- One of two side supports for a strap pulley in a lift.
- Datum: the pulley's axis.
- Pin: 15 mm, fixed, through both supports, whose inner faces are 40 mm apart.
- Pulley: 56 mm over its flanges; it must turn clear of the mounting plate.
- Mounting plate: flat, 32 mm from the axis, 8 or 20 mm thick. M6 screws come through it from the far side, 12 mm to each side of the axis.
- Load on each support: up to 2.4 kN. It pulls straight away from the plate at some pulleys, and along it at others.
- Needed: 1,800 a year. Dust and alkaline splashes.

At 1,800 a year this is the most repeated plate in the lift, so it should need few operations: laser-cut from 10 mm S235, reamed for the pin, tapped in its foot and blackened.

The thickness follows from the threads in the edge. An M6 thread in 10 mm leaves 2 mm on each side. The threads are 12 mm deep.

The foot is 40 mm wide because of the load along the plate, which tries to tip the ear: 2.4 kN x 32 mm = 77 N m. About the foot's edge the far screw then takes some 2.3 kN, well within an M6. Bending above the foot is 77 N m / (10 x 40² / 6 mm³) = 29 MPa.

Toward the pin the ear narrows to a 15 mm radius. That leaves 7.5 mm round the bore, or 16 MPa in a straight pull. The flanges run 4 mm clear of the plate.

The model, in build123d:

```python
"""Pulley ear. Origin in the middle of the bore; its foot lies toward -y."""

from build123d import *

BEARING_BORE = 15
EAR_T = 10
EAR_W = 40
EAR_H = 32
EAR_R = 15
EAR_HOLES = (-12, 12)
PITCH = {3: 0.5, 4: 0.7, 5: 0.8, 6: 1, 8: 1.25, 10: 1.5, 12: 1.75, 16: 2, 20: 1.5}
LEAD_IN = 0.5
PX = (1, 0, 0)
PY = (0, 1, 0)
NY = (0, -1, 0)
PZ = (0, 0, 1)
SIDES = (-1, 1)
CUT = Mode.SUBTRACT


def facing(at, way, across=None):
    """A place whose z points along way and whose x points along across."""
    return Plane(at, across or (PY if abs(way[0]) > 0.9 else PZ if way[0] else PX), way).location


def barrel(d, z0, z1, mode=Mode.ADD):
    with Locations((0, 0, (z0 + z1) / 2)):
        Cylinder(d / 2, abs(z1 - z0), mode=mode)


def holes(points, way, d, depth):
    """Holes in the face that looks along way."""
    with Locations(*[facing(p, way) for p in points]):
        barrel(d, 0, -depth, CUT)


def tapped(points, way, d, depth, drilled=None):
    """Blind threads, drilled three pitches deeper."""
    holes(points, way, d, depth)
    holes(points, way, d - PITCH[d], drilled or depth + 3 * PITCH[d])


def lead_in(point, way, d):
    """Chamfers a bore's mouth."""
    with Locations(facing(point, way) * Pos(0, 0, -LEAD_IN / 2)):
        Cone(d / 2, d / 2 + LEAD_IN, LEAD_IN, mode=CUT)


def pin_bore(d, t):
    """Through a plate that lies about z = 0, with a lead-in at both ends."""
    barrel(d, -t / 2, t / 2, CUT)
    for s in SIDES:
        lead_in((0, 0, s * t / 2), (0, 0, s), d)


with BuildPart() as ear:
    with BuildSketch():
        with BuildLine():
            Polyline((-EAR_R, 0), (-EAR_W / 2, 16 - EAR_H), (-EAR_W / 2, -EAR_H), (EAR_W / 2, -EAR_H), (EAR_W / 2, 16 - EAR_H), (EAR_R, 0))
            ThreePointArc((EAR_R, 0), (0, EAR_R), (-EAR_R, 0))
        make_face()
    extrude(amount=EAR_T / 2, both=True)
    pin_bore(BEARING_BORE, EAR_T)
    tapped([(u, -EAR_H, 0) for u in EAR_HOLES], NY, 6, 12)

result = ear.part
```
